- Job: one of four uprights that carry the conveyor deck of a transport cart above its chassis.
- Below: a steel plate, top face 136 mm above the ground. Above: a flat steel bar 40 mm wide, underside at 303 mm.
- Place: 390 mm before or behind the cart's middle, 150 mm to either side.
- Worst load on one post, in an emergency stop with 600 kg aboard: 2.6 kN down and 370 N sideways.
- Permanently joined at both ends; the frame is painted afterwards. Used indoors.
- 800 a year.

Stiff, square to its neighbours and cheap to cut: that points to a length of square tube, sawn to the 167 mm between plate and bar and welded at both ends. At 40 x 40 mm it matches the width of the bar above.

The wall is 3 mm S235. Taken as a cantilever, the side load gives 370 x 167 / 4,850 = 13 MPa, and the weight adds 2,600 / 431 = 6 MPa. Strength is therefore no issue, and the wall is there for sound welds to thicker plate.

Welding closes both ends, and heated air inside would blow through the last of the seam. A 5 mm vent in one wall, 30 mm above the foot, lets it out.

The model, in build123d:

```python
"""Post. Its foot lies on z = 0, which is 136 mm above the ground."""

from build123d import *

DECK_Z = 378
SHELF_T = 8
SHELF_Z = 128
SHELF_TOP = SHELF_Z + SHELF_T
POST = 40
POST_WALL = 3
VENT_D = 5
POST_VENT_Z = 30
TOP_BAR_T = 12
DECK_T = 3
BEAM_H = 60
TUBE_R = 4
BEAM_Z = DECK_Z - DECK_T - BEAM_H
DOWN = (Align.CENTER, Align.CENTER, Align.MAX)


def on(point, normal, x_dir=None):
    """A place at point whose z looks along normal."""
    return Plane(point, x_dir or ((0, 1, 0) if normal[0] else (1, 0, 0)), normal).location


def cross_holes(d, depth, places):
    """Holes that go in from each place, against its z."""
    with Locations(*places):
        Cylinder(d / 2, depth, align=DOWN, mode=Mode.SUBTRACT)


def tube_section(plane, w, h, wall, r):
    with BuildSketch(plane) as section:
        RectangleRounded(w, h, r)
        RectangleRounded(w - 2 * wall, h - 2 * wall, r - wall, mode=Mode.SUBTRACT)
    return section.sketch


with BuildPart() as post:
    extrude(tube_section(Plane.XY, POST, POST, POST_WALL, TUBE_R), BEAM_Z - TOP_BAR_T - SHELF_TOP)
    cross_holes(VENT_D, POST_WALL, [on((0, POST / 2, POST_VENT_Z), (0, 1, 0))])

result = post.part
```
